The left forearm of a posable toy robot is a hollow shell in two halves. This is the outer half. Datum: the elbow axis at the parting plane; x outward, y rearward, z up.

- Elbow: the upper arm's hub, 6.9 to 7.1 mm across, runs along x. The upper arm is in two halves too, each with its part of the hub, and they close on the assembled forearm. Its outer cheek, 6.3 mm in radius, starts at x 5.1. Its flat underside is at z 6.7.
- The forearm bends forward 0 to 80° and stops against the upper arm at both ends.
- A 6.5 × 1.5 mm O-ring on the hub, beside the parting plane, must be squeezed to 1.2 mm radially.
- Wrist: the hand's 7 mm peg stands on the z axis, with shoulders at z −37.4 and −34.5. A 7 × 1.5 mm O-ring under the upper shoulder must be squeezed to 1.2 mm. A lug on the peg sweeps a 7.1 mm radius up to z −31.5.
- Loads: 70 N pull on the hand; 0.34 N m twist.
- 300,000 a year.

The wrist is trapped when the forearm's two halves close, so the parting plane runs through its peg, and the half leaves its mould straight along x. The elbow is trapped later: the closed forearm goes on the hub of one half of the upper arm, and the other half shuts it in. I use injection-moulded ABS with 1.6 mm walls.

The elbow eye is a barrel 12.6 mm across that ends at x 4.95, 0.15 mm from the cheek. A groove 9.3 mm across and 2.2 mm wide gives the ring its 1.2 mm. Even if this half took the whole 70 N, the eye's 22 mm² would see about 3 MPa. A square corner behind the barrel meets the upper arm's underside and stops the straight arm.

At the wrist the end wall runs from z −37.3 to −35.7. That clears the lower shoulder and leaves 1.2 mm for the ring above. Its bore is 7.25 mm.

One screw boss at z −27, with a spigot that enters the other half, holds the shells together near the wrist. Two raised chevrons decorate the outside.

CAD program (CadQuery, mm):

```python
"""Forearm outer left."""

import math
import cadquery as cq

WALL = 1.6
DRAFT = math.tan(math.radians(1))
PLAY = 0.25  # running clearance of moulded pivots
SQUEEZE = 0.8  # of its thickness, what a friction ring is left between two faces
RINGS = {"elbow": (6.5, 1.5), "wrist": (7, 1.5)}  # greased O-rings that hold the poses: bore, thickness
GLAND = {name: thickness * SQUEEZE for name, (_, thickness) in RINGS.items()}
SCREW_PILOT = 1.8
BOSS_D, TUBE_D, SPIGOT = 4.6, 7, 1
UPPER_ARM = 32.5
ARM_BLOCK = [(-6.3, -17.5, 1), (6.3, -17.5, 1), (9.5, -21, 1), (9.5, -25.8, 0.5), (-9.5, -25.8, 0.5), (-9.5, -21, 1)]
ELBOW_R = 6.3
ELBOW_GAP = 5.1
ELBOW_GROOVE = 2.2
FOREARM_ROWS = [(-37.3, -9.6, 9.4, 8), (-31, -10.6, 10.2, 10.3), (-25, -11.5, 10.7, 11.8), (-19, -12, 11, 12.2), (-11.5, -11.5, 10.5, 11.5), (-6.8, -7, 9, 10.3)]
FOREARM_SCREW, WRIST_D, WRIST_FLANGE = (0, -27), 7, 10.2


def turned(at, *profile, start=263):
    """A solid of revolution along x through at (y, z); profile: (radius, height), closed along the axis."""
    c, s = math.cos(math.radians(start)), math.sin(math.radians(start))
    plane = cq.Plane(origin=(0, *at), xDir=(0, c, s), normal=(0, s, -c))
    ring = [(0, profile[0][1]), *profile, (0, profile[-1][1])]
    return cq.Workplane(plane).polyline(ring).close().revolve(360, (0, 0), (0, 1))


def post(at, d, tip, root, draft=0.6 * DRAFT):
    """A round post or hole, d across at its tip, that widens toward its root."""
    return turned(at, (d / 2, tip), (d / 2 + abs(root - tip) * draft, root))


def blend(rows, z):
    """The sizes at z, on curves that pass through the rows and never overshoot them."""
    k = min(max(sum(r[0] <= z for r in rows) - 1, 0), len(rows) - 2)
    rate = lambda j, i: (rows[j + 1][i] - rows[j][i]) / (rows[j + 1][0] - rows[j][0])
    h, sizes = rows[k + 1][0] - rows[k][0], []
    t = (z - rows[k][0]) / h
    for i in range(1, len(rows[0])):
        pairs = [(rate(max(j - 1, 0), i), rate(min(j, len(rows) - 2), i)) for j in (k, k + 1)]
        p, q = (2 * a * b / (a + b) if a * b > 0 else 0 for a, b in pairs)
        sizes.append((1 + 2 * t) * (1 - t) ** 2 * rows[k][i] + t * (1 - t) ** 2 * h * p + t * t * (3 - 2 * t) * rows[k + 1][i] + t * t * (t - 1) * h * q)
    return sizes


def sections(rows, wall, count=20):
    """Rows (z, start, end, depth at the start, depth at the end, ...) at even steps along a body that is smaller by wall all round."""
    low, high = rows[0][0], rows[-1][0]

    def row(z):
        reach = [min(max(z + wall * math.sin(k * math.pi / 24), low), high) for k in range(-12, 13)]
        near = [(blend(rows, s), math.sqrt(max(wall ** 2 - (s - z) ** 2, 0))) for s in reach]
        sizes = [sign * min(sign * r[i] - d for r, d in near) for i, sign in enumerate((-1, 1, 1, 1))]
        return (z, *sizes, *blend(rows, min(max(z, low), high))[4:])

    fine = [row(low + wall + (high - low - 2 * wall) * k / 120) for k in range(121)]
    run = [0]
    for a, b in zip(fine, fine[1:]):
        run.append(run[-1] + math.hypot(b[0] - a[0], max(abs(v - u) for u, v in zip(a[1:5], b[1:5]))))
    even = []
    for k in range(count + 1):
        s = run[-1] * k / count
        i = min(sum(v <= s for v in run), 120) - 1
        even.append(row(fine[i][0] + (fine[i + 1][0] - fine[i][0]) * (s - run[i]) / (run[i + 1] - run[i])))
    return even


def bevelled_section(place, past, u0, u1, w0, w1, c0, c1, crown):
    """Half of an octagon with softened corners: bevels c0 and c1, and a front and back that slope by crown."""
    v0, v1 = w0 - 0.85 * c0, w1 - 0.85 * c1
    corners = [place(*p) for p in ((u0 - past * crown, -past), (u0 + v0 * crown, v0), (u0 + c0 + v0 * crown, w0), (u1 - c1 - v1 * crown, w1), (u1 - v1 * crown, v1), (u1 + past * crown, -past))]
    poles = [corners[0]]
    for before, p, after in zip(corners, corners[1:], corners[2:]):
        poles += [p + (before - p) * min(1.6 / (before - p).Length, 0.35), p, p + (after - p) * min(1.6 / (after - p).Length, 0.35)]
    poles.append(corners[-1])
    # parabolic arcs that meet halfway between the poles
    joints = [poles[0], *((p + q) * 0.5 for p, q in zip(poles[1:-2], poles[2:-1])), poles[-1]]
    points = [
        a * (1 - t) ** 2 + p * (2 * t * (1 - t)) + b * t ** 2
        for a, p, b in zip(joints, poles[1:-1], joints[1:])
        for t in (0, 0.25, 0.5, 0.75)
    ]
    points.append(joints[-1])
    return cq.Edge.makeSpline(points, parameters=[k / 4 for k in range(len(points))])


def skin(rows, wall=0):
    """The half of a sculpted body that leaves its mould along x, smaller by wall. It reaches a little past its parting, and its ends have draft."""
    low, high, wires = rows[0][0], rows[-1][0], []
    for z, *sizes in sections(rows, wall):
        tilt = DRAFT * (low + high - 2 * z) / (high - low)
        place = lambda u, v: cq.Vector(v, u, z + tilt * v)
        edge = bevelled_section(place, 1 + wall / 8, *sizes)
        wires.append(cq.Wire.assembleEdges([edge, cq.Edge.makeLine(edge.endPoint(), edge.startPoint())]))
    return cq.Workplane(obj=cq.Solid.makeLoft(wires))


def gland_mouth(d, reach, depth):
    """The bore behind a friction ring's face at z = 0. It is chamfered all round and at the seam x = 0, so that each shell rides over the ring as it closes."""
    bore = (
        cq.Workplane("XZ")
        .polyline([(0, -0.2), (d / 2 + 0.5, -0.2), (d / 2, 0.3), (d / 2, depth), (0, depth)])
        .close()
        .revolve(360, (0, 0), (0, 1))
    )
    seam = cq.Workplane("XZ").polyline([(-1.8, -0.15), (1.8, -0.15), (0.1, 0.4), (-0.1, 0.4)]).close().extrude(reach, both=True)
    return bore.union(seam)


def forearm_body(wall=0):
    rows = [(*r, r[3], 3.6 - wall / 2, 3.6 - wall / 2, 0.1) for r in FOREARM_ROWS]
    r, top = ELBOW_R - wall, UPPER_ARM + ARM_BLOCK[3][1] - wall
    start, face = -1.3 - wall, ELBOW_GAP - 0.15 - wall
    barrel = turned((0, 0), (r + 0.05, start), (r - 0.05, face))
    web = (
        cq.Workplane("YZ", origin=(start, 0, 0))
        .polyline([(-r + 0.8, -11), (-r + 0.8, -1), (0.5, top - 1.2), (r - 2, top), (r + 0.3, top), (r + 0.3, -11)])
        .close()
        .extrude(face - start, taper=1)
    )  # its square corner stops the straight arm
    return skin(rows, wall).union(barrel).union(web)


def chevron(z):
    """A raised chevron with sloping sides."""
    rims = []
    for x, inset in ((11.2, -0.3), (12.6, 0.4)):
        a, k = 4.5 - inset, inset * math.hypot(1, 0.8)
        upper, lower = z - k, z - 2.2 + k
        corners = [(0, upper), (a, upper + 0.8 * a), (a, lower + 0.8 * a), (0, lower), (-a, lower + 0.8 * a), (-a, upper + 0.8 * a)]
        rims.append([cq.Vector(x, *c) for c in corners])
    low, high = rims
    sides = [[low[i - 1], low[i], high[i], high[i - 1]] for i in range(len(low))]
    faces = [cq.Face.makeFromWires(cq.Wire.makePolygon(p, close=True)) for p in (low, high, *sides)]
    return cq.Workplane(obj=cq.Solid.makeSolid(cq.Shell.makeShell(faces)))


end = FOREARM_ROWS[0][0]

# hollow shell, with the screw's boss and the elbow's hub left standing
cavity = (
    forearm_body(WALL)
    .cut(post(FOREARM_SCREW, BOSS_D - 0.06, -3, 40))
    .cut(post((0, 0), 2 * ELBOW_R - 0.8, -2, 6))
)
beyond = cq.Workplane("XY").box(20, 200, 400, centered=(False, True, False)).translate((-20, 0, -100))
wrist = (
    gland_mouth(WRIST_D + PLAY, WRIST_FLANGE / 2, WALL + 1)
    .rotate((0, 0, 0), (0, 1, 0), 180)
    .translate((0, 0, end + WALL))
)
half = (
    forearm_body()
    .cut(cavity)
    .cut(beyond)
    .cut(post((0, 0), TUBE_D + PLAY - 0.05, 6, -1))
    .cut(wrist)
)

# The end of the pilot boss that enters the other half, with its lead-in.
r = BOSS_D / 2 - 0.05
half = half.union(turned(FOREARM_SCREW, (r - 0.3, -SPIGOT), (r, -(SPIGOT - 0.3)), (r, 0.5)))

for z in (-18, -22.5):  # raised chevrons
    half = half.union(chevron(z))

half = half.cut(post((0, 0), TUBE_D - 0.1 + 2 * GLAND["elbow"], ELBOW_GROOVE, -1))  # the friction ring's groove
half = half.cut(post(FOREARM_SCREW, SCREW_PILOT - 1.1 * DRAFT * (9 - 3), 9, -2, 0.55 * DRAFT))

result = half
```
